- Catches a swinging lever at the end of a robot shoulder's travel, if the controller fails to stop the arm.
- Datum: the shoulder axis, and the angle at which the lever first touches.
- Pocket: outer radius 58.5 mm, 10 mm deep. The lever's turning hub fills it to radius 31.5 mm.
- A solid wall backs the buffer 60° behind the touching face. In that corner is a round recess, 12.15 mm wide, centred at radius 58 mm and 55° behind the face.
- The lever presses between radius 35 and 57 mm.
- It must take 30 J within 10° of turn, with no more than 250 N m.
- One sits at each end of the travel, facing opposite ways. It is glued under its heel to the pocket's floor, outside radius 45 mm only: further in, the floor is the face of the reducer, which must come out for service.
- Enclosed and dry, in a casting that reaches about 67 °C at full power in a hot room. Six per robot, 1200 a year.

The energy sets the volume. A curved block from radius 35 to 58 mm, 60° long and 8 mm thick, holds about 9 cm³, so 30 J is 3.3 J per cm³. Hard TPU (64 Shore D) takes such hits and springs back.

- 30 J over 10° is 172 N m on average. A block whose force grew evenly would peak at twice that, 344 N m, which is too much. Hard TPU resists early and then climbs more slowly, but to keep to 250 its peak must stay within 1.45 times the average. The peak itself has to be tested, and the 10° with the block at 67 °C, where TPU is softer.
- 10° shortens the block by about 17 %, and it must swell sideways. The pocket's section of 27 × 10 mm offers 270 mm² for a block of 184 mm².
- A round ear of 12 mm at the heel fits the corner recess and keeps the block from following the lever back. The glue under the heel keeps it from swinging in against the turning hub, 3.5 mm away, and leaves the rest free to swell.
- The mould parts at the middle plane with 1° of draft either way. The block is therefore the same on both sides, and turned over it serves the other end of the travel.

The model, in CadQuery:

```python
"""Stop buffer. The lever meets its face at angle 0; it is parted at its middle plane, so that either side may lie up"""

import math
import cadquery as cq

DRAFT = 1
BUFFER_IN, BUFFER_OUT, BUFFER_T, BUFFER_ANGLE, BUFFER_EAR = 35, 58, 8, 60, 12  # the ear keys its heel in the pocket's corner


def polar(radius, angle):
    return radius * math.cos(math.radians(angle)), radius * math.sin(math.radians(angle))


def sector(inner, outer, start, end):
    wedge = [(0, 0), polar(2 * outer, start), polar(2 * outer, end), (0, 0)]
    return cq.Sketch().circle(outer).circle(inner, mode="s").polygon(wedge, mode="i")


EAR_AT = polar(BUFFER_OUT, BUFFER_ANGLE - math.degrees(math.asin(BUFFER_EAR / 2 / BUFFER_OUT)) + 1)

profile = (
    sector(BUFFER_IN, BUFFER_OUT, 0, BUFFER_ANGLE)
    .push([EAR_AT])
    .circle(BUFFER_EAR / 2)
    .reset()
    .clean()
)

result = (
    cq.Workplane("XY")
    .placeSketch(profile)
    .extrude(BUFFER_T / 2, taper=DRAFT)
    .mirror("XY", union=True)
)
```
